Each damper's top eye hangs between two steel plates, and it must stay in the middle of the gap. We need a pair of distance pieces for each of four dampers: 8 a robot, 160 a year.

The plates' inner faces are 98 mm apart. A fixed sleeve, 13.9 mm outside, spans the gap and carries the damper's whole load. The eye on it is 24 mm wide, with a 14 mm bore and 25 mm across outside. It swings a few degrees with every bump, so it mustn't be clamped: leave about 1 mm of end play in all. The distance pieces go on the sleeve, one on each side of the eye, and take only light side pushes. Keep within the eye's outside. They sit just above the wheels' spray and have to slide off by hand after years of it.

Two lengths of 36.5 mm and the 24 mm eye add up to 97 mm, which leaves the 1 mm of play.

Since the sleeve carries the load, a thin ring is enough. It is 17 mm outside with a 14.2 mm bore, so the wall is 1.4 mm and its end still meets the face of the eye. The bore slides over the 13.9 mm sleeve with 0.3 mm to spare, so grit doesn't lock it.

Rust would do so, which rules out plain steel. Stainless 303 resists the spray and cuts freely, so the piece is turned, drilled and parted off from bar, then faced to length. The outer edges have a 0.5 mm chamfer. Both ends are the same, so it can't go on the wrong way round.

The part in FreeCAD (millimetres):

```python
"""Damper spacer. One lies on each side of the damper's top eye, on the sleeve that spans the two plates."""

import FreeCAD as App
import Part
from FreeCAD import Vector

LEAD_IN = 0.5
PLATE_GAP = 98
SPACER_D = 17
SPACER_BORE = 14.2
LUG_GAP = 25


def section(*corners):
    """The half section of a round piece, from (diameter, z)."""
    points = [Vector(d / 2, 0, z) for d, z in corners]
    return Part.Face(Part.makePolygon(points + points[:1]))


def sleeve(bore, outside, z0, z1, edge):
    return section((bore, z0), (outside - 2 * edge, z0), (outside, z0 + edge), (outside, z1 - edge), (outside - 2 * edge, z1), (bore, z1))


profile = sleeve(SPACER_BORE, SPACER_D, 0, (PLATE_GAP - LUG_GAP) / 2, LEAD_IN)
result = profile.revolve(Vector(0, 0, 0), Vector(0, 0, 1), 360)
Part.show(result)
```
